Seven of these clamp a clear tube between the two plates of a hot-air engine. The lower plate is hot, up to 75 °C, and the upper one must stay cool.

Heights are taken from the hot plate's upper face, on the pillar's own axis:

- The cold plate lies from 16.3 to 18.96 mm and has a 3.1 mm hole. The pillar is put in from above and pulls the plate down.
- A nylon M2 screw comes up through the hot plate, and its tip reaches 3.64 mm. It must be able to pull up without bottoming.
- The pull is 15 N.
- No metal may come within 0.5 mm of the hot plate.
- Between the plates, the tube's outside is 2 mm from the axis.
- The pillar is in plain view.

Make 7,000 a year.

With 7,000 a year and a visible surface, free-cutting brass turned from bar is the natural choice.

The pillar hangs by a 4.2 mm domed head on the cold plate. It is 18.36 mm long under the head, so it ends 0.6 mm above the hot plate, and only the nylon screw bridges that gap. The 3 mm shank drops through the hole and leaves 0.5 mm to the tube.

The screw enters by 3 mm. The thread is 3.8 mm deep, which leaves about 0.8 mm for pulling up, and the drilling goes to 4.6 mm so that the tap has room.

A shallow arc waists the shank to 2.2 mm. It starts 3 mm above the lower end, so the weakest section is at the end of the thread, where the wall is 0.38 mm. There 15 N on 2.8 mm² gives about 5 MPa, which is little for brass.

CAD program (CadQuery, mm):

```python
"""Pillar. Hangs by its head and ends short of the hot plate, so that no metal joins the plates.

z = 0 is the pillar's lower end, 0.6 mm above the hot plate's upper face; +z is up.
"""

import cadquery as cq
import math

M2 = 2
M2_DRILL = 1.6
PLATE_T = 2.66
CHAMBER_H = 16.3
PILLAR_D = 3
PILLAR_GAP = 0.6
PILLAR_WAIST, PILLAR_END, PILLAR_HEAD_D, PILLAR_HEAD_H, PILLAR_LAND = 2.2, 3, 4.2, 1.2, 0.3
PILLAR_TAP, PILLAR_DRILL = 3.8, 4.6
PILLAR_L = PLATE_T + CHAMBER_H - PILLAR_GAP


def tapped_hole(d, drill, tap_depth, drill_depth, point=118):
    """The room of a blind tapped hole that runs along +z from the origin."""
    tip = drill / 2 / math.tan(math.radians(point / 2))
    return (
        cq.Workplane("XZ")
        .polyline([(0, 0), (d / 2, 0), (d / 2, tap_depth), (drill / 2, tap_depth), (drill / 2, drill_depth), (0, drill_depth + tip)])
        .close()
        .revolve(360, (0, 0), (0, 1))
    )


r, head, top = PILLAR_D / 2, PILLAR_HEAD_D / 2, PILLAR_L - PLATE_T - PILLAR_END

# The domed head is a sphere cap centred on the axis
rise = PILLAR_HEAD_H - PILLAR_LAND
dome_r = (head**2 + rise**2) / (2 * rise)
half = math.asin(head / dome_r) / 2
dome_mid = (dome_r * math.sin(half), PILLAR_L + PILLAR_HEAD_H - dome_r * (1 - math.cos(half)))

pillar = (
    cq.Workplane("XZ")
    .moveTo(0, 0)
    .lineTo(r, 0)
    .lineTo(r, PILLAR_END)
    .threePointArc((PILLAR_WAIST / 2, (PILLAR_END + top) / 2), (r, top))
    .lineTo(r, PILLAR_L)
    .lineTo(head, PILLAR_L)
    .lineTo(head, PILLAR_L + PILLAR_LAND)
    .threePointArc(dome_mid, (0, PILLAR_L + PILLAR_HEAD_H))
    .close()
    .revolve(360, (0, 0), (0, 1))
    .cut(tapped_hole(M2, M2_DRILL, PILLAR_TAP, PILLAR_DRILL))
)

result = pillar
```
